A zoom camera of 1.1 kg rides on a pan-tilt head, and this part joins the two. The head's flat top has two M6 threads, 22 mm to each side of the tilt centre. The camera has M6 threads in its base, 72 mm ahead of and 62 mm behind that centre, stands 4 mm clear of its seat between its feet, and ends 75 mm behind. From its back a 26 mm plug runs on to 150 mm, 35 mm above the seat; it must be covered against knocks from above. The head tilts 55 degrees each way with 5 N m, in all weathers. There are two on each machine, 80 a year.

Camera and head have screw patterns that don't match, and the plug wants a roof. One strip of 3 mm 5052, 64 mm wide and folded twice to a Z, does both. Laser cutting and two bends need no tooling, and this alloy folds without cracking at a 4 mm inner radius.

The lower leaf takes all four screws through 6.6 mm holes. Low button heads, 3.3 mm high, hold it to the head and fit in the 4 mm under the camera.

The upright stands 4 mm behind the camera. It has a 30 mm hole, level with the plug, with 2 mm to spare all round, so the camera slides back into place with its plug through the sheet. The upper leaf then runs to 148 mm, over nearly the whole plug. It lies 105 mm above the tray's underside. The sheet weighs under 0.2 kg, little for a 5 N m tilt drive.

The part in build123d (millimetres):

```python
"""Camera tray, drawn from the side: x runs to the rear from the tilt centre, y up from the tray's underside, 3 below the camera's seat, and z across."""

from build123d import *

PX = (1, 0, 0)
PY = (0, 1, 0)


def grid(xs, ys):
    return [(x, y) for x in xs for y in ys]


def pm(a, middle=0):
    return middle - a, middle + a


CLEAR = {3: 3.4, 4: 4.5, 5: 5.5, 6: 6.6, 8: 9, 10: 11, 12: 13.5}
TRAY_HOLES, CAMERA_HOLES = grid((0,), pm(22)), grid((-72, 62), (0,))


def level(z):
    return Plane.XY.offset(z)


def outline(corners, plane=Plane.XY):
    """A sketch from corners (x, y) or (x, y, radius)."""
    with BuildSketch(plane) as sketch:
        Polygon(*[c[:2] for c in corners], align=None)
        for x, y, *radius in corners:
            if any(radius):
                fillet(sketch.vertices().sort_by_distance((x, y, 0))[0], radius[0])
    return sketch.sketch


def pad(corners, height, plane=Plane.XY, mode=Mode.ADD):
    extrude(outline(corners, plane), height, dir=plane.z_dir, mode=mode)


def bore(points, out, d, depth):
    """Holes into the face that looks toward out."""
    with Locations(*[Plane(p, z_dir=out) for p in points]):
        Cylinder(d / 2, depth, align=(Align.CENTER, Align.CENTER, Align.MAX), mode=Mode.SUBTRACT)


def folded(line, t, r):
    """The section of sheet t thick that lies to the left of line, with bends of inner radius r."""
    ways = [(Vector(b) - Vector(a)).normalized() for a, b in zip(line, line[1:])]
    near, far = [], []
    for p, a, b in zip(line, ways[:1] + ways, ways + ways[-1:]):
        q = Vector(p) + Vector(-a.Y - b.Y, a.X + b.X) * t / (1 + a.dot(b))
        radii = (0, 0) if a is b else (r + t, r) if a.cross(b).Z > 0 else (r, r + t)
        near.append((*p, radii[0]))
        far.append((q.X, q.Y, radii[1]))
    return near + far[::-1]


TRAY_LINE, TRAY_SHEET, TRAY_R = [(-90, 0), (82, 0), (82, 105), (148, 105)], 3, 4

with BuildPart() as tray:
    pad(folded(TRAY_LINE, TRAY_SHEET, TRAY_R), 64, level(-32))
    bore([(x, 3, y) for x, y in TRAY_HOLES + CAMERA_HOLES], PY, CLEAR[6], 3)
    bore([(82, 38, 0)], PX, 30, 3)  # for the camera's plug

result = tray.part
```
